- Holds the motor of a sanding spindle and joins it to a moving carriage.
- Datum: the carriage's flat face, its centre line, and the block's top; depths run downward. The spindle axis is 75 mm ahead of the face.
- Carriage: M6 threads 67 mm either side, at depths 27 and 77 mm; 5 mm pins at (62, 10) and (−56, 84).
- Stator sleeve, glued in: 90 mm diameter, depth 8 to 78. A 16 mm wide air groove runs round it at depth 40 and needs three M10 x 1 outlets.
- Rear cap on top: 90 mm spigot, four M5 on 102.
- Bearing snout from below, at depth 92: 84 mm spigot, 6 mm high, four M5 on 117.
- The pad, at depth 382, takes 60 N sideways. The motor gives 1 kW and must lose its heat.
- Wood dust. 200 a year.

Motor, cap and snout must share one axis, so the block is milled from solid 6061, which also carries the heat away. Its outline is the same over the full 92 mm height and can be cut as one contour.

The body is 114 mm wide, which leaves 12 mm of wall beside the stator. A round body of that size would have no metal for the snout's screws on 117 mm; the square corners hold them. The 90 mm bore steps to 84 mm at depth 78, and the stator rests on that step.

Two feet, 12 mm thick, spread to 150 mm for the M6 screws. The pad's side force acts 355 mm below the upper screws and can pull on the lower pair with 60 × 355 / 50 ≈ 430 N, little for M6. Between the feet the back is hollowed 17 mm to save weight.

Two air outlets face forward and one sideways, all opening into the stator's groove.

The model, in CadQuery:

```python
"""Spindle block. x runs forward and z up; the carriage's face lies at x = 33, its centre line at y = 0 and the block's top at z = -180."""

import math
import cadquery as cq

PITCH = {3: 0.5, 4: 0.7, 5: 0.8, 6: 1, 8: 1.25, 10: 1.5, 12: 1.75, 14: 2, 16: 2}
CLEARANCE = {3: 3.4, 4: 4.5, 5: 5.5, 6: 6.6, 8: 9, 10: 11, 12: 13.5}
PIN_D = 5
CARRIAGE_X = (23, 33)
SPINDLE_X, BLOCK_W, BLOCK_Z, BLOCK_FEET = 108, 114, (-180, -272), 12
STATOR_D = 90
STATOR_Z = (-188, -258)
AIR_RING_Z = -220


def grid(w, h, spot=(0, 0)):
    """The four corners of a rectangle."""
    return [(spot[0] + a * w / 2, spot[1] + b * h / 2) for a, b in ((1, 1), (-1, 1), (-1, -1), (1, -1))]


def ring(d, count, spot=(0, 0)):
    """A bolt circle; it starts half a pitch off the first axis."""
    turns = [math.radians(180 / count + 360 * k / count) for k in range(count)]
    return [(spot[0] + d / 2 * math.cos(t), spot[1] + d / 2 * math.sin(t)) for t in turns]


def drilled(axis, mouth, floor, d, spots):
    """Round holes sunk along an axis from mouth to floor; each spot holds the other two coordinates, in their order."""
    name, sign = {"X": ("YZ", 1), "Y": ("XZ", -1), "Z": ("XY", 1)}[axis]
    return (
        cq.Workplane(name)
        .workplane(offset=sign * mouth)
        .pushPoints(spots)
        .circle(d / 2)
        .extrude(sign * (floor - mouth))
    )


def reamed(axis, mouth, floor, d, spots):
    end = floor + math.copysign(1, floor - mouth)
    return drilled(axis, mouth, floor, d, spots).union(drilled(axis, mouth, end, d - 0.3, spots))


def tapped(axis, mouth, floor, m, spots, pitch=0):
    pitch = pitch or PITCH[m]
    end = floor + math.copysign(2 * pitch, floor - mouth)
    return drilled(axis, mouth, floor, m, spots).union(drilled(axis, mouth, end, m - pitch, spots))


BLOCK_BOLTS = grid(134, 50, (0, sum(BLOCK_Z) / 2 - 6))
BLOCK_PINS = [(62, BLOCK_Z[0] - 10), (-56, BLOCK_Z[1] + 8)]
SPINDLE_AT = (SPINDLE_X, 0)
CAP_BOLTS = 102
COLLAR_BOLTS = 117
BLOCK_FRONT = SPINDLE_X + BLOCK_W / 2
FRONT_PORTS = [(s * 20, AIR_RING_Z + 2) for s in (1, -1)]
SIDE_PORT = [(SPINDLE_X + 4, AIR_RING_Z - 2)]

back, half = CARRIAGE_X[1], BLOCK_W / 2
side = [
    (back + 17, 30),
    (back, 47),
    (back, 75),
    (back + BLOCK_FEET, 75),
    (back + BLOCK_FEET, half - 6),
    (back + 34, half - 6),
    (back + 42, half),
    (BLOCK_FRONT, half),
]
block = (
    cq.Workplane("XY", origin=(0, 0, BLOCK_Z[0]))
    .polyline([(x, -y) for x, y in side] + side[::-1])
    .close()
    .extrude(BLOCK_Z[1] - BLOCK_Z[0])
    .edges("|Z and >X")
    .fillet(12)
    .edges("|Z")
    .filter(lambda e: any(abs(abs(e.Center().y) - y) < 0.01 for y in (30, half - 6)))
    .fillet(8.5)
)

# stator seat with its lead-in, and the snout pilot below it
seat_r, pilot_r, lead = STATOR_D / 2, STATOR_D / 2 - 3, 0.8
bore = (
    cq.Workplane("XZ", origin=(SPINDLE_X, 0, 0))
    .polyline([
        (0, BLOCK_Z[0]),
        (seat_r + lead, BLOCK_Z[0]),
        (seat_r, BLOCK_Z[0] - lead),
        (seat_r, STATOR_Z[1]),
        (pilot_r, STATOR_Z[1]),
        (pilot_r, BLOCK_Z[1] - 1),
        (0, BLOCK_Z[1] - 1),
    ])
    .close()
    .revolve(360, (0, 0), (0, 1))
)

result = (
    block.cut(bore)
    # cap screws
    .cut(tapped("Z", BLOCK_Z[0], BLOCK_Z[0] - 12, 5, ring(CAP_BOLTS, 4, SPINDLE_AT)))
    # snout screws
    .cut(tapped("Z", BLOCK_Z[1], BLOCK_Z[1] + 12, 5, ring(COLLAR_BOLTS, 4, SPINDLE_AT)))
    # foot screws
    .cut(drilled("X", CARRIAGE_X[1] + BLOCK_FEET, CARRIAGE_X[1] - 1, CLEARANCE[6], BLOCK_BOLTS))
    # foot pins
    .cut(reamed("X", CARRIAGE_X[1], CARRIAGE_X[1] + 8, PIN_D, BLOCK_PINS))
    # front ports and air ways
    .cut(tapped("X", BLOCK_FRONT, BLOCK_FRONT - 8, 10, FRONT_PORTS, 1))
    .cut(drilled("X", BLOCK_FRONT, SPINDLE_X + 37, 5, FRONT_PORTS))
    # side port and air way
    .cut(tapped("Y", BLOCK_W / 2, BLOCK_W / 2 - 7, 10, SIDE_PORT, 1))
    .cut(drilled("Y", BLOCK_W / 2, STATOR_D / 2 - 2, 5, SIDE_PORT))
)
```
